This beam crosses the base of a small driverless cart behind its batteries. Positions are from the cart's centreline and the beam's mid-height.

- It fits between two 25 mm square side members of stainless steel whose inner faces are 553 mm apart.
- On top it takes M6 screws at 0, ±125 and ±215 mm (battery strap and equipment mounts) and M4 screws at ±146 mm (cable clips).
- Underneath it takes M6 screws at ±65 mm for a tray; half of 16.4 kg of batteries hangs there.
- Two M10 jacking screws pass through it from back to front at ±186 mm, at mid-height. They turn in threads held by this beam and push forward with up to 350 N each.
- The mounts above and the tray's rim below leave 28 mm of height.
- Indoor use, 20 a year.

The jacking screws load this beam most. Two pushes of 350 N, each 90.5 mm from an end, bend it backward with 32 N m. A 25 × 2 mm square tube in 304 has 13 mm holes in front and back at that place, and still sees only about 47 MPa. The size also lies flush with the side members, and leaves 1.5 mm above and below for nut heads.

Square tube gives flat faces for every fixing and needs only straight saw cuts, 553 mm apart, to butt against its neighbours.

All threads are rivet nuts in plain holes: 9 mm for M6, 6 mm for M4 and 13 mm for M10. The M10 nuts go into the front wall, so the screws' reaction pulls their heads against it. The holes for the screws and clips are drilled while the tube is loose. Those for tray, strap and mounts are drilled on the welded frame, where they must line up with other members.

The model, in OpenSCAD:

```openscad
// Cross member.

$fn = 96;

WALL = 2;
POST_X = 289;
TOP_D = 30;
BOX = 25;
BOX_R = 3;
NUT_HOLE = 9;
TUBE_NUT_HOLE = 6;
LIFT_NUT_HOLE = 13;
LIFT_X = 186;
TRAY_SCREW_X = 65;
MOUNT_XS = [125, 215];
CLIP_REACH = 15;
DRIVE_LEADS_X = 161;  // middle of the cable bundle that each clip holds
SIDES = [-1, 1];
eps = 0.01;

// turns about x that point a drill out through each wall
UP = 0;
DOWN = 180;
FRONT = 90;
BACK = -90;

MEMBER_HALF = POST_X - BOX / 2;
UPPER_NUT_XS = [0, for (x = MOUNT_XS, s = SIDES) s * x];
LOWER_NUT_XS = [-TRAY_SCREW_X, TRAY_SCREW_X];
CLIP_XS = [for (s = SIDES) s * (DRIVE_LEADS_X - CLIP_REACH)];
LIFT_XS = [-LIFT_X, LIFT_X];

module rounded_square(d, r) {
    offset(r = r) square(d - 2 * r, center = true);
}

// A length of square tube along x.
module box_tube(d, wall, start, end) {
    translate([start, 0, 0])
        rotate([90, 0, 90])
            difference() {
                linear_extrude(end - start) rounded_square(d, BOX_R);
                translate([0, 0, -eps])
                    linear_extrude(end - start + 2 * eps)
                        rounded_square(d - 2 * wall, BOX_R - wall);
            }
}

// Holes from the axis of a tube out through one wall.
module wall_holes(xs, d, way, depth = TOP_D) {
    for (x = xs)
        translate([x, 0, 0])
            rotate([way, 0, 0])
                cylinder(d = d, h = depth);
}

difference() {
    box_tube(BOX, WALL, -MEMBER_HALF, MEMBER_HALF);

    // holes for rivet nuts
    wall_holes(UPPER_NUT_XS, NUT_HOLE, UP);
    wall_holes(LOWER_NUT_XS, NUT_HOLE, DOWN);
    wall_holes(CLIP_XS, TUBE_NUT_HOLE, UP);
    wall_holes(LIFT_XS, LIFT_NUT_HOLE, FRONT);

    wall_holes(LIFT_XS, LIFT_NUT_HOLE, BACK);
}
```
